We need the bar that ties a front post to a rear post, at the top and bottom of each side of a cabinet frame.
- Posts: 30 × 30 slotted profile, their facing sides 340 mm apart. The bar must lie flush with them.
- At each end a corner bracket sits on the face toward the side opening: legs 28 long, 24 wide, hole 18 from the post, with an M6 nut made for a 6 mm profile slot.
- Between the brackets a clip-in panel stop 280 long uses the same slot. A clip-in strip covers the slot on the outside. Both clips suit a mouth of 6.2 and lips 3 thick.
- The upper two bars carry the edge of the deck. Deck, lid and press are estimated at 400 N, so 200 N a side.
- Four per machine, 480 a year.

Brackets, panel stop and cover strip all want the same 6 mm slot, so the rail is a length of the posts' own 30 × 30 profile in 6063 aluminium. A plain tube would need drilled and threaded holes for brackets and stop.

It is sawn square to 340 mm; nothing else is done to it. The length matters, because it sets the distance between the posts. The ends simply butt against them. The brackets pull on nuts in the slot, so the 5 mm core stays untapped.

With its four slots the section has a second moment of about 42,000 mm⁴. Even if a side's whole 200 N stood at mid-length, the rail would bend 200 × 340³ / (48 × 69,000 × 42,000) = 0.06 mm.

The same piece serves top and bottom, left and right, since the section is alike on all four faces.

CAD program (CadQuery, mm):

```python
"""Side rail."""

import cadquery as cq

FRAME_D = 400
PROFILE, PROFILE_R = 30, 2
SLOT_MOUTH, SLOT_LIP, SLOT_WIDE, SLOT_SIDE, SLOT_FLOOR, PROFILE_CORE = 6.2, 3, 16.3, 4.8, 9.75, 5  # slot I6
OPEN_D = FRAME_D - 2 * PROFILE

top = PROFILE / 2
half = [(SLOT_MOUTH / 2, top), (SLOT_MOUTH / 2, top - SLOT_LIP), (SLOT_WIDE / 2, top - SLOT_LIP), (SLOT_WIDE / 2, top - SLOT_SIDE),
        (SLOT_WIDE / 2 - SLOT_FLOOR + SLOT_SIDE, top - SLOT_FLOOR)]
slot = (
    cq.Workplane("XY")
    .polyline(half[::-1] + [(-u, v) for u, v in half])
    .close()
    .extrude(OPEN_D / 2, both=True)
)

rail = (
    cq.Workplane("XY")
    .box(PROFILE, PROFILE, OPEN_D)
    .edges("|Z")
    .fillet(PROFILE_R)
    .faces(">Z")
    .workplane(origin=(0, 0, 0))
    .hole(PROFILE_CORE)
)
for angle in (0, 90, 180, 270):
    rail = rail.cut(slot.rotate((0, 0, 0), (0, 0, 1), angle))

result = rail
```
